- Keeps workshop dust out of a robot joint, between the housing's rim and its cap.
- Housing rim: a flat oval that slopes by 24°, 125.8 × 114.9 mm outside, with a wall of 4 mm, painted casting.
- Cap rim: the same oval outside, 2.5 mm thick, painted resin.
- The cap's posts stop it 1.35 mm above the housing. Three M3 screws hold it, inside the oval.
- The cap comes off for service and must go back on without fiddling.
- 180 a year; indoors, 10 to 35 °C.

The posts set the gap, so the seal has to be soft and fill 1.35 mm on its own. A solid rubber ring would lift or bend the thin cap between only three screws. I use 2 mm closed-cell foam, squeezed by a third.

It is an oval ring, 125.4 × 114.5 mm outside and 2.5 mm wide. That is 0.2 mm inside the rims all round, so it doesn't stick out and shows only as a thin line in the gap, and about as wide as the cap's rim. The screws stand inside it, so it needs no holes.

The foam is self-adhesive and is stuck to the cap. It then comes off and goes back with the cap, and can't slip on the sloping rim. It is laser cut from sheet, which needs no punch for 180 a year.

The model, in OpenSCAD:

```openscad
// Large cap gasket.

$fn = 360;

FACE = 4.2;  // z of the housing's front, from which its barrel widens
r = 55;
flare = 0.025;
cut_z = 103;
slant = 24;
GASKET = 2;
eps = 0.01;

function barrel_r(z) = r + flare * (z - FACE);

// The housing's rim: its half length and its half width.
function rim_oval() = [barrel_r(cut_z) / cos(slant), barrel_r(cut_z)];

module ellipse(radii) {
    scale(radii) circle(r = 1);
}

module gasket() {
    difference() {
        linear_extrude(GASKET)
            ellipse(rim_oval() - [0.2, 0.2]);
        translate([0, 0, -eps])
            linear_extrude(GASKET + 2 * eps)
                ellipse(rim_oval() - [2.7, 2.7]);
    }
}

gasket();
```
